Ahead of a concrete-levelling head, a blade pushes off the high concrete. This part carries the blade across the full width. Heights are above the finished surface, distances ahead of the auger's axis.

- Blade: 4 mm plate, back face 200 mm ahead, from 17.5 to 220 mm high. Seven M10 bolts, 500 mm apart about the middle, 185 mm high.
- Auger: radius 80 mm; stones need 30 mm between it and this part.
- Supports behind: ribs and end plates, up to 510 mm apart, ending 120 mm ahead.
- Side guards reach 1,640 mm from the middle; this part must cover them.
- Ends: a 6 mm steel cap, welded on, closes each end of this part.
- Two spray-pipe clamps stand on top, 220 mm high, with M6 screws 176 mm ahead, at -785 and 335 mm.
- Drag: 3 kN spread along the blade.
- Wet concrete must not collect inside.
- 60 a year.

The drag is small per length: 3,000 / 3,308 = 0.9 N/mm, or 30 N m between ribs. What matters is a straight seat for the blade and nowhere for concrete to lodge. So the plow is one folded channel; the blade closes its open front and the caps its ends, making a box.

It is 3 mm S235, laser-cut and folded three times with 5 mm inside radius. A front lip, 60 mm tall, takes the blade's bolts. The top is 80 mm deep. The back wall stands 120 mm ahead of the auger's axis, 40 mm clear of its flight. From 65 mm high, a floor slopes forward and down, and stops just behind the blade, above its edge.

Length is 3,308 mm, 14 mm past the side guards at each end. The lip has seven 11 mm holes and the top two of 6.6 mm. The sheet is too thin for threads, so nuts are welded behind.

The part in CadQuery (millimetres):

```python
"""Plow."""

import math
import cadquery as cq

CLEAR = {3: 3.4, 4: 4.5, 5: 5.5, 6: 6.6, 8: 9, 10: 11, 12: 13.5, 16: 17.5}  # ISO 273 clearance holes
BEAM_Z = 170
BEAM_TOP = BEAM_Z + 50
PLOW_X = 1654
PLOW_Y = 120
PLOW_FRONT = 200
PLOW_T = 3
PLOW_R = 5  # inner bend radius
PLOW = [(PLOW_FRONT, 160), (PLOW_FRONT, BEAM_TOP), (PLOW_Y, BEAM_TOP), (PLOW_Y, 65), (PLOW_FRONT - 2, 28)]
BLADE_BOLTS = range(-1500, 1501, 500)
BLADE_BOLT_Z = 185
SPRAY_Y = 150
SPRAY_CLAMPS = (-785, 335)

# Inner face of the sheet, PLOW_T inside the PLOW line
(bend_y, bend_z), (tip_y, tip_z) = PLOW[-2:]
slope = math.atan2(bend_z - tip_z, tip_y - bend_y)
INSIDE = [
    (PLOW_FRONT - PLOW_T, 160),
    (PLOW_FRONT - PLOW_T, BEAM_TOP - PLOW_T),
    (PLOW_Y + PLOW_T, BEAM_TOP - PLOW_T),
    (PLOW_Y + PLOW_T, bend_z + PLOW_T * math.tan((math.pi / 2 - slope) / 2)),
    (tip_y + PLOW_T * math.sin(slope), tip_z + PLOW_T * math.cos(slope)),
]


def at_bends(line):
    """Filter for the long edges at the inner corners of a line."""
    bends = [cq.Vector(0, y, z) for y, z in line[1:-1]]
    return lambda edge: any((edge.Center() - bend).Length < 0.01 for bend in bends)


# Folded sheet
p = cq.Workplane("YZ").polyline(PLOW + INSIDE[::-1]).close().extrude(PLOW_X, both=True)
p = p.edges("|X").filter(at_bends(PLOW)).fillet(PLOW_R + PLOW_T)
p = p.edges("|X").filter(at_bends(INSIDE)).fillet(PLOW_R)

# Blade bolts
p = (
    p.copyWorkplane(cq.Workplane("XZ", origin=(0, PLOW_FRONT, 0)))
    .pushPoints([(x, BLADE_BOLT_Z) for x in BLADE_BOLTS])
    .circle(CLEAR[10] / 2)
    .cutBlind(PLOW_T)
)

# Spray clamps
p = (
    p.copyWorkplane(cq.Workplane("XY", origin=(0, 0, BEAM_TOP)))
    .pushPoints([(x, SPRAY_Y + 26) for x in SPRAY_CLAMPS])
    .circle(CLEAR[6] / 2)
    .cutBlind(-PLOW_T)
)

result = p
```
